We need the piece that ties a pipetting robot's head to its X belt. The head's carrying plate hangs in front of a beam, and the belt runs in the gap between them.

Use the plate's rear face and the upper side of the belt as datums. The belt is 6 mm wide and its centre runs 14 mm behind the plate. A toothed clamp, 16 mm along the belt and 20 mm across it, presses the belt up from below; its two 3.4 mm holes are 13 mm apart across the belt. The plate has two countersunk holes for M4, 15 mm apart and 6 mm above the belt.

The beam's face is 27.5 mm behind the plate, and the head's own rail carriages hang 14.3 mm above the belt.

The motor can pull with 0.55 N m / 6.37 mm = 86 N, in either direction, for the life of the machine. Yearly need: 150.

The block has to carry a sideways pull of 86 N from the belt to the plate, in a gap with little height. A plain aluminium block of 26 x 25 x 12 mm does it, milled and anodised.

Its flat underside lies on the back of the belt, and the toothed clamp squeezes the belt against it. Two M3 threads, 7.5 and 20.5 mm from the plate, take the clamp's screws. They pass either side of the belt, so the belt isn't pierced.

The block is 25 mm deep, which covers the clamp and leaves 2.5 mm to the beam. At 12 mm high it passes about 2 mm below the carriages and has 4 mm of metal above and below its M4 threads.

The belt pulls 14 mm behind the plate, so it tries to turn the block with 86 N × 14 mm = 1.2 N m. The 26 mm width gives the block an edge to bear on, 20.5 mm from the farther screw, which then takes about 59 N. Those threads are 10 mm deep.

The part in FreeCAD (millimetres):

```python
"""Belt block."""

import FreeCAD as App
import Part
from FreeCAD import Vector

FRONT = Vector(0, -1, 0)
TOP = Vector(0, 0, 1)
PITCH = {2.5: 0.45, 3: 0.5, 4: 0.7, 5: 0.8, 8: 1.25}


def pair(half, middle=0):
    return middle - half, middle + half


HEAVY_TOP = 28
SKIM = 0.5
BELT_OFF = 13.5
CLAMP_HOLE = 6.5
BELT_BLOCK, BELT_BLOCK_HOLE = (26, 25, 12), 7.5


def drill(shape, points, way, d, depth):
    """Holes from each point into a face that looks along way."""
    return shape.cut([Part.makeCylinder(d / 2, depth, p, -way) for p in points])


def tap_blind(shape, points, way, m, depth):
    shape = drill(shape, points, way, m, depth)
    return drill(shape, points, way, m - PITCH[m], depth + 2 * PITCH[m])


wide, long, thick = BELT_BLOCK
arm = Part.makeBox(wide, long, thick, Vector(-wide / 2, 0, 0))
clamp_holes = [Vector(0, y, thick) for y in pair(CLAMP_HOLE, HEAVY_TOP - SKIM - BELT_OFF)]
arm = drill(arm, clamp_holes, TOP, 3, thick)
arm = tap_blind(arm, [Vector(x, 0, thick / 2) for x in pair(BELT_BLOCK_HOLE)], FRONT, 4, 10)

result = arm.removeSplitter()
Part.show(result)
```
